The lift-off body of a small guided cart needs two long side walls, each usable on either side. From the cart's middle and the floor: the end walls stand at x = ±312.5 from 90 to 355 mm high, then lean in to ±269.5 at 445, where the body must end below a load tray at 446. A flat cover, 472 × 258 mm and centred 282.5 high, closes the service access and fixes at eight points on a 456 × 242 mm rectangle. A battery 131 × 165 mm passes through, centred 138 mm from the middle with its underside at 177. Two people lift the cart by moulded grip cups at x = ±215, 117 high, 113 N to each hand. Each cup sits behind the wall, and its 99.6 × 26.6 mm collar lines a slot there, flush with the outer face, so that no hand bears on the sheet's edge. Indoor use; 300 a year.

The wall carries no payload, only hands and its own shape, so 1.2 mm DC01 is enough. At this volume laser cutting and folding spare a press tool.

The outline follows the end walls, so the seam can be welded and ground flush. Along the top a 25 mm flange is folded inward. It stiffens the edge, and its mitred ends meet the flanges of the end walls.

The access opening is 432 × 218 mm, which gives the cover 20 mm of lap all round. Its lower edge is at 173.5 mm, 3.5 mm under the battery, so the pack slides out over it. Eight 6.4 mm holes take M5 clinch nuts, because threads would not hold in 1.2 mm sheet.

The two grip slots, 100 × 27 mm, sit below, near the ends, and leave 0.2 mm round the collars. The holes are symmetrical about the middle, so one part serves both sides. The rim and the opening are brushed to a 0.25 mm break before folding, then the welded shell is powder coated.

The model, in FreeCAD:

```python
"""Shell side."""

import math

import FreeCAD as App
import Part
from FreeCAD import Vector

BODY_L = 625
SHELL_BOTTOM, KNEE_Z, SHELL_TOP, SLOPE_RUN = 90, 355, 445, 43
SLOPE = math.atan2(SLOPE_RUN, SHELL_TOP - KNEE_Z)
TOP_L = BODY_L - 2 * SLOPE_RUN
SKIN, SHELL_LIP = 1.2, 25  # sheet and top flange of the shell
EDGE_BREAK = 0.25  # on the cut edges of the large sheets that a hand meets, brushed on before folding
COVER_L, COVER_H, COVER_Z, COVER_EDGE = 472, 258, 282.5, 8
COVER_LAP = 20
COVER_SCREWS = [(i * (COVER_L / 2 - COVER_EDGE), j * (COVER_H / 2 - COVER_EDGE)) for i in (-1, 0, 1) for j in (-1, 0, 1) if i or j]
GRIP_L, GRIP_H, GRIP_X, GRIP_Z = 100, 27, 215, 117
CLINCH = {4: (5.4, 7.9, 2), 5: (6.4, 8.7, 2), 6: (8.7, 11, 4)}  # clinch nuts: hole, body, height


def break_edges(shape, edges, size):
    """A size of 0 leaves the sheet as the laser cuts it."""
    return shape.makeChamfer(size, edges) if size else shape


def outline(*points):
    return Part.Face(Part.makePolygon([*points, points[0]]))


def folded_lip(t, length):
    """Top flange, bent to an inner radius of its thickness."""
    bend_y, bend_z = SHELL_TOP - 2 * t, -2 * t

    def at(y, z):
        return Vector(-length / 2, y, z)

    def on_bend(r):
        return at(bend_y + r * math.sqrt(0.5), bend_z + r * math.sqrt(0.5))

    section = [
        Part.Arc(at(bend_y, 0), on_bend(2 * t), at(SHELL_TOP, bend_z)),
        Part.LineSegment(at(SHELL_TOP, bend_z), at(SHELL_TOP, -SHELL_LIP)),
        Part.LineSegment(at(SHELL_TOP, -SHELL_LIP), at(SHELL_TOP - t, -SHELL_LIP)),
        Part.LineSegment(at(SHELL_TOP - t, -SHELL_LIP), at(SHELL_TOP - t, bend_z)),
        Part.Arc(at(SHELL_TOP - t, bend_z), on_bend(t), at(bend_y, -t)),
        Part.LineSegment(at(bend_y, -t), at(bend_y, 0)),
    ]
    return Part.Face(Part.Wire([s.toShape() for s in section])).extrude(Vector(length, 0, 0))


def slot(x, y, length, height):
    r = height / 2
    a = length / 2 - r
    section = [
        Part.LineSegment(Vector(x - a, y - r, 0), Vector(x + a, y - r, 0)),
        Part.Arc(Vector(x + a, y - r, 0), Vector(x + a + r, y, 0), Vector(x + a, y + r, 0)),
        Part.LineSegment(Vector(x + a, y + r, 0), Vector(x - a, y + r, 0)),
        Part.Arc(Vector(x - a, y + r, 0), Vector(x - a - r, y, 0), Vector(x - a, y - r, 0)),
    ]
    return Part.Face(Part.Wire([s.toShape() for s in section])).extrude(Vector(0, 0, -SKIN))


def make_shell_side(edge_break=EDGE_BREAK):
    """Drawn as it is seen from outside, with the outer face on Z = 0."""
    neck = SHELL_TOP - 2 * SKIN
    lip_l, neck_l = TOP_L / 2 - 2, TOP_L / 2 + 2 * SKIN * math.tan(SLOPE)
    half = [(BODY_L / 2, SHELL_BOTTOM), (BODY_L / 2, KNEE_Z), (neck_l, neck)]
    points = half + [(-x, y) for x, y in reversed(half)]
    part = outline(*[Vector(x, y, 0) for x, y in points]).extrude(Vector(0, 0, -SKIN))
    part = part.fuse(folded_lip(SKIN, 2 * lip_l)).removeSplitter()

    cuts = []
    for way in (-1, 1):
        mitre = outline(
            Vector(way * lip_l, SHELL_TOP, -2 * SKIN),
            Vector(way * lip_l, SHELL_TOP, -SHELL_LIP),
            Vector(way * (lip_l - SHELL_LIP + 2 * SKIN), SHELL_TOP, -SHELL_LIP),
        )
        cuts.append(mitre.extrude(Vector(0, -SKIN, 0)))

    window_l, window_h = COVER_L - 2 * COVER_LAP, COVER_H - 2 * COVER_LAP
    window = Part.makeBox(window_l, window_h, SKIN, Vector(-window_l / 2, COVER_Z - window_h / 2, -SKIN))
    corners = [e for e in window.Edges if e.BoundBox.ZLength > SKIN / 2]
    cuts.append(window.makeFillet(10, corners))
    for x, y in COVER_SCREWS:
        cuts.append(Part.makeCylinder(CLINCH[5][0] / 2, SKIN, Vector(x, COVER_Z + y, -SKIN)))
    for x in (-GRIP_X, GRIP_X):
        cuts.append(slot(x, GRIP_Z, GRIP_L, GRIP_H))
    part = part.cut(cuts).removeSplitter()

    skins = sorted(part.Faces, key=lambda f: f.Area)[-2:]
    rim = [e for f in skins for e in f.OuterWire.Edges if e.CenterOfMass.y < neck - SKIN]
    # the longest wire is the rim, the next one the opening
    opening = [e for f in skins for e in sorted(f.Wires, key=lambda w: w.Length)[-2].Edges]
    return break_edges(part, rim + opening, edge_break)


result = make_shell_side()
Part.show(result)
```
